- Upright wall on a robot's turret. It holds the inner end of a shoulder pin and closes one side of an electronics pod.
- Datum: x forward from the turret's axis, z up from the base plate's top.
- Shoulder pin: 20 mm, at x = 44, z = 39. It loads the wall with up to 8 kN in its plane.
- Base plate: M6 clearance holes at x = -60, 20, 75 and 125; 5 mm dowels at x = -25 and 100.
- Between its neighbours: pod parts at 90 mm from the vehicle's centre plane, the arm's shims at 100 mm.
- Pod lid: lies at z = 102, with screw holes for M4 at x = -40 and 60.
- Circuit board inside: four M3 posts, 118 × 70 mm apart, centred on x = 8, z = 52.
- M4 screws tie it to pod parts at (-68, 72) and (103, 89).
- Room from x = -80 to 170. Rain outside. 20 a year.

The neighbours leave exactly 10 mm between pod and arm, so this is a flat 10 mm plate. I cut it by laser from 6061-T6, 219 mm long and 102 mm high, and ream the pin's hole.

The pin bears on 20 × 10 mm: 8,000 / 200 = 40 MPa, far below the alloy's yield of about 240. No boss is needed.

Everything else uses the plate's edges and face. The lower edge has four M6 threads, 13 mm deep, and two 5 mm dowel holes that fix the pin's position on the base. I drill and ream these two through the base plate, with the wall screwed down and a 20 mm bar through the turret's four shoulder bores: drilled apart, they could miss by more than the pin's 0.04 mm of play. The upper edge has two M4 threads for the lid. Screws in the edges leave the outer face flat round the pin, for the shims.

The board's posts screw into four M3 threads, which are drawn as 3 mm holes but drilled 2.5 mm and tapped. Two 4.5 mm holes take the tie screws. Apart from these and the pin's hole the wall is unbroken. All seven go right through, so rain must be kept out of them: posts and tie screws are set with thread locker, and the pin's hole gets a smear of sealant before the pin goes in.

CAD program (build123d, mm):

```python
"""Right cheek. Here z runs from the ground, so the base plate's top is at z = 466; y = 0 is the middle of the wall's thickness."""

import math
from build123d import *

BASE_Z = (436, 466)
POD_X = (-73, 180)
POD_TOP = 568
SHOULDER_AT = (44, 505)
PIVOT_D = 20
VALVE_BOARD = (128, 80)
PITCH = {3: 0.5, 4: 0.7, 5: 0.8, 6: 1, 8: 1.25, 10: 1.5, 12: 1.75, 16: 2}  # ISO 261 coarse
CLEAR = {3: 3.4, 4: 4.5, 5: 5.5, 6: 6.6, 8: 9, 10: 11}  # ISO 273 medium
CUT = Mode.SUBTRACT


def spot(axis, p, level):
    return Vector({"x": (level, p[0], p[1]), "y": (p[0], level, p[1]), "z": (p[0], p[1], level)}[axis])


def grid(us, vs):
    return [(u, v) for u in us for v in vs]


def both(v, at=0):
    return at - v, at + v


def rect(us, vs, r=0):
    return [(us[0], vs[0], r), (us[1], vs[0], r), (us[1], vs[1], r), (us[0], vs[1], r)]


def outline(points, axis, level, closed=True):
    """Lines through the points; a third number rounds that corner."""
    at, corners = [spot(axis, p, level) for p in points], []
    for k, p in enumerate(points):
        if len(p) < 3 or not p[2]:
            corners.append([at[k]])
            continue
        u, v = (at[k - 1] - at[k]).normalized(), (at[(k + 1) % len(at)] - at[k]).normalized()
        half = math.acos(u.dot(v)) / 2
        leg = p[2] / math.tan(half)
        corners.append([at[k] + u * leg, at[k] + (u + v).normalized() * (p[2] / math.sin(half) - p[2]), at[k] + v * leg])
    edges = []
    for here, after in zip(corners, corners[1:] + corners[:closed]):
        if len(here) == 3:
            edges.append(Edge.make_three_point_arc(*here))
        if (after[0] - here[-1]).length > 1e-6:
            edges.append(Edge.make_line(here[-1], after[0]))
    return Wire(edges)


def prism(points, axis, a, b, mode=Mode.ADD):
    extrude(Face(outline(points, axis, min(a, b))), abs(b - a), dir=spot(axis, (0, 0), 1), mode=mode)


def rod(d, axis, points, a, b, mode=Mode.ADD):
    way = spot(axis, (0, 0), 1)
    extrude([Face(Wire.make_circle(d / 2, Plane(spot(axis, p, min(a, b)), z_dir=way))) for p in points], abs(b - a), dir=way, mode=mode)


def holes(d, axis, points, a, b):
    rod(d, axis, points, a, b, CUT)


def turned(profile, axis="z", points=((0, 0),), mode=Mode.ADD):
    """Revolves a profile of (diameter, level); a third number chamfers that corner."""
    at, section = [Vector(p[0] / 2, 0, p[1]) for p in profile], []
    for k, p in enumerate(profile):
        section += [at[k] + (at[n % len(at)] - at[k]).normalized() * p[2] for n in (k - 1, k + 1)] if len(p) > 2 else [at[k]]
    solid = revolve(Face(Wire.make_polygon(section)), Axis.Z, mode=Mode.PRIVATE)
    add([Plane(spot(axis, p, 0), z_dir=spot(axis, (0, 0), 1)) * solid for p in points], mode=mode)


def tapped(d, axis, points, a, b):
    """Blind threads from a to b, drilled three pitches deeper."""
    way, core = math.copysign(1, b - a), d - PITCH[d]
    floor = b + way * 3 * PITCH[d]
    turned([(0, a), (d, a), (d, b), (core, b), (core, floor), (0, floor + way * 0.3 * core)], axis, points, CUT)


def blind_holes(d, axis, points, a, b):
    """Plain holes from a to b, with the drill's cone beyond."""
    turned([(0, a), (d, a), (d, b), (0, b + math.copysign(0.3 * d, b - a))], axis, points, CUT)


CHEEK_SCREW_X = (-60, 20, 75, 125)
CHEEK_DOWEL_X = (-25, 100)
CHEEK_TIES = [(POD_X[0] + 5, POD_TOP - 30), (103, 555)]
POD_SCREW_X = (-40, 60)


def board_holes(size):
    return grid(both(size[0] / 2 - 5), both(size[1] / 2 - 5))


POD_BOARD_AT = (8, 518)


def cheek(end, top_screw_x):
    prism(rect((POD_X[0], end), (BASE_Z[1], POD_TOP)), "y", -5, 5)
    holes(PIVOT_D, "y", [SHOULDER_AT], -5, 5)
    tapped(6, "z", grid(CHEEK_SCREW_X, [0]), BASE_Z[1], BASE_Z[1] + 13)
    blind_holes(5, "z", grid(CHEEK_DOWEL_X, [0]), BASE_Z[1], BASE_Z[1] + 9)
    tapped(4, "z", grid(top_screw_x, [0]), POD_TOP, POD_TOP - 10)


with BuildPart() as p:
    cheek(146, POD_SCREW_X)
    holes(3, "y", [(POD_BOARD_AT[0] + x, POD_BOARD_AT[1] + z) for x, z in board_holes(VALVE_BOARD)], -5, 5)
    holes(CLEAR[4], "y", CHEEK_TIES, -5, 5)

result = p.part
```
